- Gives a toy car's driven wheel its grip on smooth card.
- **Wheel rim (datum: the wheel's outer face):** 24 mm across from 1 to 6.8 mm behind the face. In front of that it steps down to 20.2 mm. Behind 6.8 mm the rim ends and is open, with a 21.6 mm bore.
- **Rolling size:** the axle is 13.5 mm above the floor.
- **Inboard limit:** the chassis edge, 12 mm behind the datum.
- **Load:** 0.41 N on each wheel, with a push of 0.155 N along the floor.
- It must stay on without adhesive, and go on by hand.
- Dry classrooms, 10 to 35 °C.
- 40,000 a year.

Pushing 0.155 N under a load of 0.41 N needs a friction of 0.38. Natural rubber on card should give that, and it stretches enough to go on by hand.

The tyre is a shell moulded 2.5% smaller than the rim, so its own tension holds it. Two lips keep it from walking off. The outer one sits on the wheel's front step. The inner one, 22.4 mm in bore, hooks behind the open end of the 24 mm rim.

It is moulded 27 mm across, twice the axle's height; stretched over the rim it grows by about 0.5 mm, which lifts the axle by some 0.3 mm. It is 8.4 mm wide, which leaves 3.6 mm to the chassis. The shoulders are rounded 0.9 mm.

Each side of the tread has 60 grooves, 0.5 mm wide and 0.25 mm deep. A plain rib 1 mm wide runs between them, and the press mould parts there, so the parting line does not cross the grooves. The soft lips strip off the mould's core.

The part in build123d (millimetres):

```python
"""Tyre. A shell whose two lips stretch over the rim. The wheel's outer face lies on z = 0, and the chassis is toward -z."""

import math
from build123d import *

DRAFT = 0.6  # of moulded walls
TYRE_D, TYRE_W, TYRE_SHOULDER, TYRE_DISH = 27, 8.4, 0.9, 0.2
TREADS, TREAD_W, TREAD_DEPTH, TREAD_RIB = 60, 0.5, 0.25, 1
TYRE_LIP_D, TYRE_STRETCH = 22.4, 0.025  # inner lip; the share by which the tyre is smaller than its rim
WHEEL_FACE_D = 20.2
RIM_D = 24
RIM_FROM = 1
RIM_TO = 6.8


def slope(degrees):
    return math.tan(math.radians(degrees))


face, rim, tread = WHEEL_FACE_D / 2 * (1 - TYRE_STRETCH), RIM_D / 2 * (1 - TYRE_STRETCH), TYRE_D / 2
seat = rim - slope(DRAFT) * (RIM_TO - RIM_FROM)
groove = (TYRE_W - TREAD_RIB) / 2
with BuildPart() as tyre:
    with BuildSketch(Plane.XZ) as section:
        Polygon((face, -TYRE_DISH), (tread, 0), (tread, -TYRE_W), (TYRE_LIP_D / 2, -TYRE_W), (TYRE_LIP_D / 2, -RIM_TO),
                (rim, -RIM_TO), (seat, -RIM_FROM), (face, -RIM_FROM), align=None)
        fillet(section.vertices().group_by(Axis.X)[-1], TYRE_SHOULDER)
    revolve(axis=Axis.Z)
    with Locations((0, 0, -groove / 2), (0, 0, groove / 2 - TYRE_W)):
        with PolarLocations(tread, TREADS, start_angle=180 / TREADS):
            Box(2 * TREAD_DEPTH, TREAD_W, groove, mode=Mode.SUBTRACT)

result = tyre.part
```
